Design the piece that closes the gear housing of a finger hinge and holds one of its two bearings. Measure from the housing's inner shoulder, outward along the hinge axis.

The housing's recess is 12.3 mm across and 2.4 mm deep, with a 0.2 mm chamfer at its mouth; below the shoulder its bore is 11.8 mm. The bearing is 5 x 8 x 2 mm, starts level with the shoulder and has an outer ring 0.6 mm thick. A 5 mm hub turns through it and out to the next link's fork, which sweeps past 2.55 mm from the shoulder.

At peak the gears push the bearing outward with 57 N and sideways with about 105 N. The piece goes in last, after the gear has been tried for backlash, and must keep the bearing true to the recess. It runs indoors with a little grease. Quantity: 2,000 a year.

The bearing's thrust points outward, so the piece needs a lip outside the bearing. I turn a ring from 7075-T6 bar. Outside, bearing seat and lip are cut in one chucking, which keeps the bearing true to the recess.

The outside is 12.28 mm and the seat 8.02 mm, each with 0.02 mm of play for retaining compound. The lip is 0.4 mm thick and opens to 7.02 mm. It holds the outer ring only and stays clear of the hub. The whole is 2.4 mm high, flush with the housing and 0.15 mm from the fork.

The bond alone holds it in: 57 N over about 73 mm² is 0.8 MPa. Screws would find no room in a wall of 2.1 mm. A 0.3 mm lead-in at the inner end starts it straight and keeps compound from being scraped off.

CAD program (CadQuery, mm):

```python
"""Large lid."""

import cadquery as cq

SLIP = 0.02
LEAD_IN = 0.3
LARGE = dict(bearing=(5, 8, 2), lid=12.3)
LIP = 0.4

h = LARGE

r, seat, width = (h["lid"] - SLIP) / 2, (h["bearing"][1] + SLIP) / 2, h["bearing"][2]

result = (
    cq.Workplane("XZ")
    .polyline([
        (seat, 0),
        (r - 0.1, 0),
        (r, LEAD_IN),
        (r, width + LIP),
        (seat - 0.5, width + LIP),
        (seat - 0.5, width),
        (seat, width),
    ])
    .close()
    .revolve(360, (0, 0, 0), (0, 1, 0))
)
```
